- Guides a carburetor's throttle barrel: its tip rides in a slanted groove and makes the barrel slide as it turns. Screwing it in or out sets how far the throttle shuts.
- Distances run inward from the face of the carburetor's lug.
- Lug: M2.5 thread, 6 mm deep, then a plain 2.5 mm hole that opens into the barrel's bore at 6.6 mm.
- Groove: 2.5 mm wide, slanted 12° from square to the barrel's axis. The tip must stand 8.5 mm in, adjustable 1.1 mm deeper and 0.9 mm shallower.
- Spring between lug and head: 4 mm outside, 2.8 mm inside, 4.5 mm long as fitted.
- Up to 25 N along the barrel's axis, sideways on the tip. The servo is set to stop short of the groove's ends.
- Vibration and spray; 3,000 a year.

The tip is a small cantilever, so strength decides the material. At 1.8 mm across and 4.1 mm long, 25 N at its end gives 25 × 4.1 / 0.573 mm³ = 179 MPa. Brass would have little in hand under vibration. I turn it from 42CrMo4 alloy steel, which bears this easily, and blacken it.

The tip is 0.7 mm narrower than the 2.5 mm groove. But the groove slants, and at full throttle the tip lies along it, so only about 0.3 mm of play is left there. Screwed in the full 1.1 mm, the tip still has 0.1 mm; one 1.9 mm across would have none at that setting and could bind. The thread begins 4.4 mm inside the lug. At the deepest setting it reaches 5.5 mm, still within the tapped length, so it never touches the barrel.

The head's underside stands 4.5 mm off the lug to hold the spring at its fitted length. The head is 4 mm across, as wide as the spring, and has a slot 1 mm wide and deep. A relief under it lets the threading die run out.

The model, in CadQuery:

```python
"""Idle screw, along z: z = 0 is level with the barrel's axis, the lug's face is at z = IDLE_FACE, and inward is -z."""

import cadquery as cq

IDLE_FACE = 10
IDLE_TIP = 1.5
IDLE_SPRING = 4.5
IDLE_THREAD = 5.6
IDLE_HEAD = IDLE_FACE + IDLE_SPRING
RELIEF_W = 1.2
IDLE_TOP = IDLE_HEAD + 2.5
# (radius, z) points of the half section
IDLE_OUT = [
    (0, IDLE_TIP),
    (1.8 / 2, IDLE_TIP),  # thin enough to lie along the slanted groove at full throttle
    (1.8 / 2, IDLE_THREAD),
    (2.5 / 2, IDLE_THREAD),
    (2.5 / 2, IDLE_HEAD - RELIEF_W),
    (1.9 / 2, IDLE_HEAD - RELIEF_W),
    (1.9 / 2, IDLE_HEAD),
    (4 / 2, IDLE_HEAD),
    (4 / 2, IDLE_HEAD + 2.2),
    (3.4 / 2, IDLE_TOP),
    (0, IDLE_TOP),
]
DRIVER_SLOT = (1, 1)  # width, depth

piece = cq.Workplane("XZ").polyline(IDLE_OUT).close().revolve(360, (0, 0, 0), (0, 1, 0))

slot_width, slot_depth = DRIVER_SLOT
slot = (
    cq.Workplane("XY", origin=(0, 0, IDLE_TOP - slot_depth))
    .box(10, slot_width, slot_depth, centered=(True, True, False))
)

result = piece.cut(slot)
```
